Two of these pieces together hang a 33 kg underwater vehicle's hull in its cage, each serving two neighbouring sides. From the hull's axis: the barrel has a radius of 180 mm, and its flange, 205 mm in radius, rests on top of the piece. Six M5 screws per piece lie at 196 mm, 30° apart. Each side's guard panel offers M5 holes 330 mm out and 80 mm either side of its middle, and 316 mm out and 90 mm either side. Upright thrusters, Ø100, stand on the diagonals at 267 mm and need open water above them. When the piece goes on, eight thrusters already lie round the hull, wired to its underside, so it should come from the side. On a deck the vehicle stands on all four panels, whose faces are 345 mm out. The tether is shackled to one panel's face, 7.5 mm below the panel's top, and pulls with up to 160 N, outward and up at 45°. Twenty a year, for fresh water and bare hands.

Everything this piece joins lies in one plane, so it is a flat 3 mm plate of 316, laser cut. A whole ring would have to be threaded over all eight thrusters. The cut therefore runs along a diagonal, between two screws, with a 3 mm gap between the halves.

Scallops of 170 mm radius leave the thrusters' water free and shape an arm toward each panel. A window 148 mm wide lightens each arm to two struts and an outer bar. Standing on deck, an arm carries 33 × 9.81 / 4 = 81 N. At the window's inner end, 120 mm in from the panel's face, the struts are 28 mm wide each: 81 × 120 / 85 mm³ = 114 MPa, a little over half of yield. The tether asks more: it pulls its panel up with 113 N and outward with as much, 9 mm below the plate's middle. If that arm takes it all, it bears 113 × (120 + 9) / 85 = 171 MPa, five sixths of the 205 MPa at which 316 yields. It holds, with little to spare.

The bore clears the barrel by 8 mm. The screw holes at the hull are Ø6.2, for a plastic flange that moves with warmth. The profile's edges are brushed to a 0.3 mm break.

CAD program (build123d, mm):

```python
"""Top ring half."""

import math
from build123d import *

CLEAR = {2: 2.4, 2.5: 2.9, 3: 3.4, 4: 4.5, 5: 5.5, 10: 10.2}
CAGE_R = 345
CAGE_T = 3
ARM_BOLTS = [(side * x, y) for side in (-1, 1) for x, y in ((80, 15), (90, 29))]  # across the panel, in from its face
RING_SCALLOP_AT = 267
RING_SCALLOP_R = 170
RING_END = 343
RING_GAP = 3
RING_BORE = 376
EDGE_BREAK = 0.3  # brushed on both sides of the profile's edges, which hands and tether meet
ARM_WINDOW_W, ARM_WINDOW_FROM, ARM_WINDOW_TO, ARM_CORNER = 148, 225, 327, 12
HULL_CLEAR = 6.2  # for M5 in metal that is bolted to the hull, which moves 0.6 on it with warmth and water
RIM_BOLT_R = 196
RIM_BOLTS = 12
DOWN = (Align.CENTER, Align.CENTER, Align.MAX)


def polar(radius, angle):
    return radius * math.cos(math.radians(angle)), radius * math.sin(math.radians(angle))


def bolt_circle(radius, count, start=0, centre=(0, 0)):
    return [(centre[0] + x, centre[1] + y) for x, y in (polar(radius, start + 360 * k / count) for k in range(count))]


def corners(length, width, centre=(0, 0)):
    return [(centre[0] + i * length / 2, centre[1] + j * width / 2) for i, j in ((-1, -1), (1, -1), (1, 1), (-1, 1))]


def on(z, points, turn=Location()):
    return [Pos(x, y, z) * turn for x, y in points]


RIM_HOLES = bolt_circle(RIM_BOLT_R, RIM_BOLTS)


def holes(places, d, depth):
    """Holes that run down the z axis of each place."""
    with Locations(*places):
        Cylinder(d / 2, depth, align=DOWN, mode=Mode.SUBTRACT)


with BuildPart() as ring:
    with BuildSketch() as plate:
        Rectangle(2 * RING_END, 2 * RING_END)
        with Locations(*corners(2 * RING_SCALLOP_AT, 2 * RING_SCALLOP_AT)):
            Circle(RING_SCALLOP_R, mode=Mode.SUBTRACT)
        fillet(plate.vertices(), ARM_CORNER)
        Circle(RING_BORE / 2, mode=Mode.SUBTRACT)
        with PolarLocations((ARM_WINDOW_FROM + ARM_WINDOW_TO) / 2, 4):
            RectangleRounded(ARM_WINDOW_TO - ARM_WINDOW_FROM, ARM_WINDOW_W, ARM_CORNER, mode=Mode.SUBTRACT)
        with Locations(Rot(0, 0, 45) * Pos(RING_GAP / 2, 0)):
            Rectangle(2 * CAGE_R, 4 * CAGE_R, align=(Align.MIN, Align.CENTER), mode=Mode.INTERSECT)
    extrude(amount=CAGE_T)
    chamfer(ring.faces().filter_by(Plane.XY).edges(), EDGE_BREAK)
    holes(on(CAGE_T, RIM_HOLES), HULL_CLEAR, CAGE_T)
    with PolarLocations(CAGE_R, 4):
        holes(on(CAGE_T, [(-y, x) for x, y in ARM_BOLTS]), CLEAR[5], CAGE_T)

result = ring.part
```
